- A switch is clamped to a busbar by an M6 set screw, which presses on a copper strap through a disc spring. This part passes the force from the screw to the spring.
- Screw: flat tip 4.8 mm across, chamfered up to the 6 mm thread. It turns on the part under load.
- Load: 3 Nm of tightening gives 3 / (0.15 x 0.006) = 3.3 kN.
- Spring: 25 mm outside, 12.2 mm bore, 2.05 mm high when free. It lies on the strap with its raised inner edge towards the part, and is pressed down by 0.49 mm.
- The spring has no other guide, and must stay centred under the screw.
- Room: a steel hook in front of the part must be able to come within 5 mm of the strap while it is hung over the bar.
- Quantity: 36,000 a year, for indoor use at -25 to +55 °C.

The screw tip is smaller than the spring's bore, so without a pad it would pass through and dig into the copper. A 16 mm flange bridges the bore and bears on the spring's inner edge.

A spigot 12 mm across centres the spring. It is 1.3 mm long; the pressed spring is 2.05 - 0.49 = 1.56 mm high, so the spigot stays 0.26 mm off the strap and the force goes through the spring. A cup 1 mm deep keeps the screw tip in the middle.

The flange is 2.5 mm thick. With the free spring it makes 4.55 mm, inside the 5 mm under the hook. The screw tip turns on the pad at 3300 / 18.1 = 182 MPa, and the spring presses along a narrow edge. The pad is therefore boron steel, quenched and tempered against scoring and dents, then zinc-plated. The round, shallow form suits cold heading, which wastes almost no steel at 36,000 a year.

The model, in CadQuery:

```python
"""Thrust pad."""

import cadquery as cq

M6 = 6
DISC_BORE = 12.2
PAD_D, PAD_T, PAD_CUP, PAD_SPIGOT = 16, 2.5, 1, 1.3
PAD_PROFILE = [(0, -PAD_SPIGOT), (DISC_BORE / 2 - 0.4, -PAD_SPIGOT), (DISC_BORE / 2 - 0.1, -1), (DISC_BORE / 2 - 0.1, 0), (PAD_D / 2, 0), (PAD_D / 2, PAD_T - 0.5),
               (PAD_D / 2 - 0.5, PAD_T), (M6 / 2 + 0.2, PAD_T), (M6 / 2, PAD_T - PAD_CUP), (0, PAD_T - PAD_CUP)]


def make_thrust_pad():
    """Takes the clamp screw's tip in its cup, and centres the disc spring that keeps the pressure on the bar."""
    return cq.Workplane("XZ").polyline(PAD_PROFILE).close().revolve(360, (0, 0), (0, 1))


result = make_thrust_pad()
```
